The roof rack of a field robot has two long 30 × 30 mm tubes, with 210 mm between their inner faces. Two cross pieces tie them together, one near the front and one at the rear, flush with the tubes above and below.

The rear one rests at its middle on a post, whose 30 × 30 mm head has an M8 thread. It must be screwed down there from above with an M8 × 12 cap screw, and come off again whenever the hood is lifted off. The front one has a flat aerial plate welded on top and no post beneath.

Rack, camera platform and solar panels weigh 21 kg together; count on a third of that at the rear post, at 3 g. We want a single part for both places, 40 a year. Sun, rain and vibration are constant.

Being flush with the rails settles the height, so I take the same tube: 30 × 30 × 2 in S235, sawn square to 210 mm and welded between them. The post pushes with 7 kg × 9.81 × 3 = 206 N at the middle. That is 11 N m at most, about 9 MPa even where the tube is drilled.

The screw is the real question. Clamped through both walls, a hollow tube would be squeezed and the screw would work loose. Instead its head drops through a 14 mm hole in the upper wall and bears on the lower one, round a 9 mm hole. Only 2 mm of steel is clamped, so the 12 mm screw reaches the post's thread, and the key comes in from above. So short a grip stretches the screw too little to keep it tight under vibration, so it goes in with medium threadlocker, fresh each time the rack has been off.

At the front the same holes do no harm: the aerial plate covers the large one. So one drilling jig and one part serve both places. The rack is powder coated after welding.

At the rear the large hole stays open to the rain, while the screw and the post close the small one. Without a drain, the tube could fill with 0.14 litres of water and rust from inside, where little powder reaches. So a 6 mm drain hole goes through the lower wall, 30 mm from the middle, where its edge is 12 mm clear of the post's head. The front one has it too, from the same jig.

CAD program (CadQuery, mm):

```python
"""Rack cross. It runs along z from one rail to the other, and -y is up."""

"""Square tube along z."""

import cadquery as cq

WALL = 2
TUBE_R = 3
MID = 30
RACK_Y = 120
CLEAR = {3: 3.4, 4: 4.5, 5: 5.5, 6: 6.6, 8: 9, 10: 11, 12: 13.5}

w = MID
h = MID
length = 2 * RACK_Y - MID
screw = 8
screw_z = RACK_Y - MID / 2

inside = (
    cq.Workplane("XY")
    .rect(w - 2 * WALL, h - 2 * WALL)
    .extrude(length)
    .edges("|Z")
    .fillet(TUBE_R - WALL)
)
tube = cq.Workplane("XY").rect(w, h).extrude(length).edges("|Z").fillet(TUBE_R).cut(inside)

# The head of a cap screw drops through the upper wall, and bears on the other one.
head_way = cq.Workplane("XZ").center(0, screw_z).circle((1.5 * screw + 2) / 2).extrude(h)
screw_hole = cq.Workplane("XZ").center(0, screw_z).circle(CLEAR[screw] / 2).extrude(-h)

# the last one drains the tube, beside the post's head
drain = cq.Workplane("XZ").center(0, screw_z + 30).circle(6 / 2).extrude(-h)

result = tube.cut(head_way).cut(screw_hole).cut(drain)
```
